Each phase of a 10 kV, 50 Hz transformer has two high-voltage coils in series, one above the other on the same limb. Design the lower one. The datum is the limb's axis at the phase's mid height.

- Current 33.3 A; 11.55 V is induced in each turn.
- The upper coil has taps at 411, 433 and 455 turns. Seen from above, its current runs anticlockwise from its start, at the top, to the tap in use.
- A switch joins one tap of each coil. Together they must suit 10 kV, and 2.5 and 5% either way.
- Inside is an insulating tube of 153 mm radius, with a flat nose 172 mm from the axis on one side.
- A 20 mm ring separates the coils. The lower yoke is 310 mm down; the next phase's axis is 405 mm away.
- Leads are joined 240 mm from the axis, opposite the nose. Seen from that side, the start's lead is 100 mm right of the axis; those of the taps at 411, 433 and 455 turns are 40 mm right, 8 mm right and 24 mm left.
- Cooling is by oil rising past the coil; the test voltage is 35 kV.
- 900 a year.

10,000 / 11.55 is 866 turns, or 433 in each coil. Taps at 411, 433 and 455 turns combine with the upper coil's to give 822, 844, 866, 888 and 910, in steps of 2.5%.

The conductor is enamelled copper strip, 5.3 x 2.36 mm, at 33.3 / 12.5 = 2.7 A/mm². It is wound in 11 layers, 250 mm high, which leaves 50 mm to the yoke. The outside radius of 191 mm leaves 23 mm between phases. One coil loses about 0.9 kW when hot, so a 5 mm oil duct divides its layers.

The start lies on the inner layer, at the bottom. All three taps lie in the outer layer, where loops of the strip can stand out to the leads. Seen from its start, the coil is wound anticlockwise. Since the start faces down and current enters at a tap, the current runs anticlockwise from above, and the two coils add.

The model, in CadQuery:

```python
"""HV lower coil, drawn above the datum with its start on top; turned half round about x, it lies in its place below. It is wound to the same hand as the upper coil and stands turned end over end: joined finish to finish, both carry the current the same way round the limb."""

import math
import cadquery as cq

LV_OUT = 141
FLANK_TURN, NOSE_R = 45, 12  # toward +x the layers leave the circle and run straight to a flat nose over the LV bars
DUCT = 5
STRIP_W = 12
HV_CROSSING = (32, 15)
HV_R, HV_OUT, HV_H, HV_DUCT_R = 153, 191, 250, 170  # each of a phase's two HV coils
HV_WIRE = (5.3, 2.36)
RING_T = 20
HV_END = RING_T / 2 + HV_H
TAIL_UP = 10
TAIL_BEND = 4
TAIL_OVER = 5
BAR_T = 9.53
LEAD_X = 240
TAP_LEAD_PITCH = 16
LINE_LEAD_Y = 100
TAP_POSITIONS = 5


def polar(radius, degrees):
    return radius * math.cos(math.radians(degrees)), radius * math.sin(math.radians(degrees))


def spread(half, count):
    return [-half + 2 * half * k / (count - 1) for k in range(count)]


def pitched(pitch, count):
    return spread(pitch * (count - 1) / 2, count)


def layer(radius):
    """The full body within a layer that is wound over two LV bars."""
    (x, y), nose = polar(radius, FLANK_TURN), radius + 2 * BAR_T
    half = y - (nose - x) / math.tan(math.radians(FLANK_TURN))
    return (
        cq.Workplane("XY", origin=(0, 0, RING_T / 2))
        .moveTo(x, y)
        .threePointArc((-radius, 0), (x, -y))
        .lineTo(nose, -half)
        .lineTo(nose, half)
        .close()
        .extrude(HV_H)
        .edges("|Z and >X")
        .fillet(NOSE_R + radius - LV_OUT)
    )


def layers(inner, outer):
    return layer(outer).cut(layer(inner))


def duct(radius):
    """The oil duct that strips hold open between two layers."""
    return layers(radius - DUCT / 2, math.hypot(radius + DUCT / 2, STRIP_W / 2))


TAP_HEIGHTS = [(RING_T + HV_H) / 2 + z for z in spread((HV_H - HV_WIRE[0]) / 2, 3)]
TAP_SPOTS = [(-y, (-1) ** k * TAP_HEIGHTS[k // 2]) for k, y in enumerate(pitched(TAP_LEAD_PITCH, TAP_POSITIONS + 1))]
TAIL_X, TAIL_Z = math.sqrt(HV_R**2 - (LINE_LEAD_Y - HV_WIRE[0]) ** 2), HV_END + TAIL_UP
taps = [(-y, -z) for y, z in TAP_SPOTS[1::2]]

(wide, thick), (length, slant) = HV_WIRE, HV_CROSSING
coil = layers(HV_R, HV_OUT).cut(duct(HV_DUCT_R))

# the conductor crosses from the inner layers to the outer ones
crossing = (
    cq.Workplane("XY")
    .box(thick, length, wide, centered=(True, True, False))
    .rotate((0, 0, 0), (0, 0, 1), -slant)
    .translate((-HV_DUCT_R, 0, RING_T / 2))
)
coil = coil.union(crossing)

# the start, and a loop of the conductor at each tap, stand out to the leads; their paper sleeves are left off
tail = (
    cq.Workplane("XZ", origin=(0, LINE_LEAD_Y + wide / 2, 0))
    .polyline(
        [
            (-TAIL_X, HV_END),
            (-TAIL_X, TAIL_Z),
            (-LEAD_X - TAIL_OVER, TAIL_Z),
            (-LEAD_X - TAIL_OVER, TAIL_Z - thick),
            (-TAIL_X - thick, TAIL_Z - thick),
            (-TAIL_X - thick, HV_END),
        ]
    )
    .close()
    .extrude(wide)
    .edges(cq.selectors.NearestToPointSelector((-TAIL_X, LINE_LEAD_Y, TAIL_Z)))
    .fillet(TAIL_BEND + thick)
    .edges(cq.selectors.NearestToPointSelector((-TAIL_X - thick, LINE_LEAD_Y, TAIL_Z - thick)))
    .fillet(TAIL_BEND)
)
coil = coil.union(tail)

for y, z in taps:
    root = math.sqrt((HV_OUT - thick) ** 2 - y**2)
    loop = cq.Workplane("XY", origin=(-LEAD_X - TAIL_OVER, y, z)).box(
        LEAD_X + TAIL_OVER - root, 2 * thick, wide, centered=(False, True, True)
    )
    coil = coil.union(loop)

result = coil
```
